Four hundred times a year we need a housing that holds a keypad at a slope on the lid of a kitchen machine, where it is pressed by fingers and wiped wet. Measured from the lid's centre line, the keypad's middle is 171 mm to the side and 59 mm up, and its face falls outward at 32 degrees; its frame is 166 mm long and 100 mm across the slope, with four M3 screws at ±75.5 and ±30 mm, and a circuit board of 136 x 72 mm hangs below it. A column stands 72 mm from the centre line and the lid ends at 210 mm, and separate flat plates will close both ends of the housing.

The housing is a bridge: a sloping top with a wall down each side. I cut it from 1.5 mm 304 and bend it twice, both bends near a right angle, so it needs no special tool.

The top is 96 mm across the slope and 162 mm long, a little less than the keypad's frame, which therefore covers its edges. The walls meet the lid about 92 and 191 mm from the centre line. That stays 20 mm off the column and leaves flat lid outside the outer wall for the weld.

The window is 140 x 76 mm, which lets the circuit board through with 2 mm all round and leaves a rim for a seal. The screws get M3 clinch nuts in 4.2 mm holes, because nobody can reach a loose nut once the housing is welded down.

The part in CadQuery (millimetres):

```python
"""Pod."""

from math import cos, radians, sin
import cadquery as cq

SHEET = 1.5
CLINCH_HOLE = {3: 4.2, 4: 5.4, 5: 6.4}


def square(u, v=None):
    """The corners of a pattern that reaches u and v to each side."""
    return [(a * u, b * (v or u)) for a, b in ((1, 1), (-1, 1), (-1, -1), (1, -1))]


def polar(r, angle):
    return r * cos(radians(angle)), r * sin(radians(angle))


POD_L = 162
POD_SLOPE = 32
POD_X, POD_Z, POD_W, POD_FOOT = 171, 59, 96, (92, 191)  # middle of its top above the cover; where its walls stand
POD_WINDOW = (140, 76)
BEZEL_SCREWS = square(75.5, 30)
POD_FACE = cq.Plane(
    origin=(POD_X, 0, POD_Z),
    xDir=(0, 1, 0),
    normal=(sin(radians(POD_SLOPE)), 0, cos(radians(POD_SLOPE))),
)


def inner_corner(p, q, s, t):
    """The corner inside q, at a distance t from the lines q-p and q-s."""
    a, b = (p - q).normalized(), (s - q).normalized()
    return q + (a + b).normalized() * (t / sin(a.getAngle(b) / 2))


def pod_corners():
    u, v = polar(POD_W / 2, -POD_SLOPE)
    return [(POD_FOOT[1], 0), (POD_X + u, POD_Z + v), (POD_X - u, POD_Z - v), (POD_FOOT[0], 0)]


corners = [cq.Vector(x, z) for x, z in pod_corners()]
ends = []
for foot, top, side in ((0, 1, -1), (3, 2, 1)):  # the walls lean: each stands on the lower edge of its square end
    way = (corners[top] - corners[foot]).normalized()
    corners[foot] = corners[foot] + way * max(0, SHEET * way.x / way.y * side)
    ends.append(corners[foot] + cq.Vector(way.y, -way.x) * (SHEET * side))
bends = [inner_corner(*corners[k : k + 3], SHEET) for k in (0, 1)]

pod = (
    cq.Workplane("XZ")
    .polyline([*corners, ends[1], bends[1], bends[0], ends[0]])
    .close()
    .extrude(POD_L / 2, both=True)
)
for points, radius in ((bends, SHEET), (corners[1:3], 2 * SHEET)):
    for p in points:
        pod = pod.edges("|Y").edges(cq.selectors.NearestToPointSelector((p.x, 0, p.y))).fillet(radius)

window = cq.Workplane(POD_FACE).placeSketch(cq.Sketch().rect(*POD_WINDOW).vertices().fillet(2)).extrude(-SHEET)
screws = cq.Workplane(POD_FACE).pushPoints(BEZEL_SCREWS).circle(CLINCH_HOLE[3] / 2).extrude(-SHEET)

result = pod.cut(window).cut(screws)
```
